Three legs carry a small platform. Their middle plane lies 12.5 mm in front of an acrylic panel, and the platform can sway toward it. At each of its three corners a steel pin points at the panel: a lock nut, 5.5 mm across flats, ends 4.4 mm from the acrylic, and 3.1 mm of M3 thread stands out beyond it.

Design the piece that goes on that thread and touches the panel first, so that no metal ever scratches it. In normal running it should stay about 0.5 mm clear. Contact is light, slow sliding in any direction, dry and indoors. Make 15 a year.

Dry sliding on acrylic asks for a material softer than the panel and slippery without grease, so this is nylon, PA6. At 15 a year it is turned from bar.

With 4.4 mm from nut to panel and 0.5 mm to stay clear, the length is 3.9 mm. The pin reaches 3.1 mm in, so its steel end stays 0.8 mm below the sliding face. That is enough to let the M3 thread run right through, which is easier to tap than a blind hole this short.

The diameter is 8 mm, more than the 6.4 mm across the nut's corners, so the nut stays behind the nylon if the platform tilts a little. A 1 mm radius round the sliding face lets it ride in any direction without an edge digging in. It screws down against the lock nut.

The model, in FreeCAD:

```python
"""Glide: z = 0 is its seat on the lock nut, and z runs toward the panel."""

import FreeCAD as App
import Part
from FreeCAD import Vector

CHAMBER = 25  # room in front of the panel; the legs' plane lies in its middle
ROD_EYE_T = 6
PIN_THREAD = 3
THRUST_WASHER_T = 0.5
END_PLAY = 0.1
PIN_WASHER_T = 0.5
LOCK_NUT_H = 4
PIN_JOURNAL_L = ROD_EYE_T + 2 * (THRUST_WASHER_T + END_PLAY)
GLIDE_GAP = 0.5  # between sliding face and panel
GLIDE_SEAT = PIN_JOURNAL_L / 2 + PIN_WASHER_T + LOCK_NUT_H  # behind the legs' plane
GLIDE_D, GLIDE_R, GLIDE_L = 8, 1, CHAMBER / 2 - GLIDE_GAP - GLIDE_SEAT

glide = Part.makeCylinder(GLIDE_D / 2, GLIDE_L)
top_edges = [e for e in glide.Edges if abs(e.CenterOfMass.z - GLIDE_L) < 1e-4]
glide = glide.makeFillet(GLIDE_R, top_edges)
glide = glide.cut(Part.makeCylinder(PIN_THREAD / 2, GLIDE_L + 2, Vector(0, 0, -1)))

result = glide
Part.show(result)
```
